A small gearmotor rotates an inspection camera through a pair of spur gears. This is the larger gear, on the camera's hollow spindle.

- Pinion: steel, module 0.5, 13 teeth, profile shift +0.3, 3.2 mm wide, 11.75 mm from the spindle's axis.
- Ratio: about 2.6 to 1.
- Spindle: 12 mm, with a torque-limiting tolerance ring 6 mm long that needs a 13 mm bore and slips at 0.6 N m.
- Measured from the shim that the gear rests on, the pinion's teeth lie between 2.7 and 5.9 mm. A circlip sits at 6 mm.
- The gear turns inside an 18.4 mm hole in the fixed parts round it.
- Slow, about 6 rpm, in dry gas.
- 400 pieces a year.

A 13-tooth pinion at 11.75 mm centre distance calls for 34 teeth. The pinion's shift of +0.3 is matched by −0.3 here, which keeps that distance. The gear is then 17.7 mm across the tips and turns inside the 18.4 mm hole.

The tolerance ring needs 6 mm of length but the pinion only 3.2 mm. The teeth are therefore 3.3 mm wide, at one end of a 6 mm hub. The hub is 15.2 mm across, just under the tooth roots, so the hob runs out freely. Its bore is reamed to 13 mm, because the slip torque depends on that size.

When the ring slips, a tooth carries 0.6 N m / 8.5 mm = 71 N, roughly 125 MPa at its root. Hard-drawn C360 brass bears that, cuts cleanly at this small module and runs well on a steel pinion in dry gas.

CAD program (CadQuery, mm):

```python
"""Spindle gear. Its hub rests on the shim at z = 0, and it drives the spindle through the tolerance ring in its bore."""

from math import acos, cos, degrees, pi, radians, sin, tan
import cadquery as cq

SPINDLE_GEAR_W = 3.3
SPINDLE_HUB_D = 15.2
ROTATE_CLUTCH = (12, 13, 6)
HEAD_M = 0.5
HEAD_SHIFT = 0.3
SPINDLE_TEETH = 34


def polar(r, angle):
    return r * cos(radians(angle)), r * sin(radians(angle))


def seat(d, depth, lead):
    """A round cutter down from z = 0, with a lead-in chamfer at its mouth."""
    return (
        cq.Workplane("XZ")
        .polyline([(0, 0), (d / 2 + lead, 0), (d / 2, -lead), (d / 2, -depth), (0, -depth)])
        .close()
        .revolve(360, (0, 0), (0, 1))
    )


def tooth_flank(module, teeth, shift, backlash):
    """Radius and half angle of a 20 degree involute tooth, from the root to the tip."""
    pressure, pitch_r = radians(20), module * teeth / 2
    base, root, tip = pitch_r * cos(pressure), pitch_r + module * (shift - 1.25), pitch_r + module * (shift + 1)
    at_base = (module * (pi / 2 + 2 * shift * tan(pressure)) - backlash) / 2 / pitch_r + tan(pressure) - pressure
    start = max(base, root)
    flank = [(r, degrees(at_base - tan(acos(base / r)) + acos(base / r))) for r in (start, 0.6 * start + 0.4 * tip, tip)]
    return [(root, flank[0][1]), *flank] if root < base else flank


def gear_outline(workplane, module, teeth, shift=0.0, backlash=0.05):
    """An involute gear with a tooth on +x."""
    flank, step = tooth_flank(module, teeth, shift, backlash), 360 / teeth
    root, root_half = flank[0]
    outline = workplane.moveTo(*polar(root, -root_half))
    for k in range(teeth):
        up, down = ([polar(r, k * step + way * half) for r, half in flank] for way in (-1, 1))
        if len(flank) > 3:
            outline = outline.lineTo(*up[1])
        outline = (
            outline.threePointArc(up[-2], up[-1])
            .threePointArc(polar(flank[-1][0], k * step), down[-1])
            .threePointArc(down[-2], down[-3])
        )
        if len(flank) > 3:
            outline = outline.lineTo(*down[0])
        if k < teeth - 1:
            outline = outline.lineTo(*polar(root, (k + 1) * step - root_half))
    return outline.close()


_, bore, length = ROTATE_CLUTCH
hub = cq.Workplane("XY").circle(SPINDLE_HUB_D / 2).extrude(length)
toothed_rim = gear_outline(
    cq.Workplane("XY", origin=(0, 0, length - SPINDLE_GEAR_W)), HEAD_M, SPINDLE_TEETH, -HEAD_SHIFT, 0.03
).extrude(SPINDLE_GEAR_W)

result = hub.union(toothed_rim).cut(seat(bore, length, 0.2).translate((0, 0, length)))
```
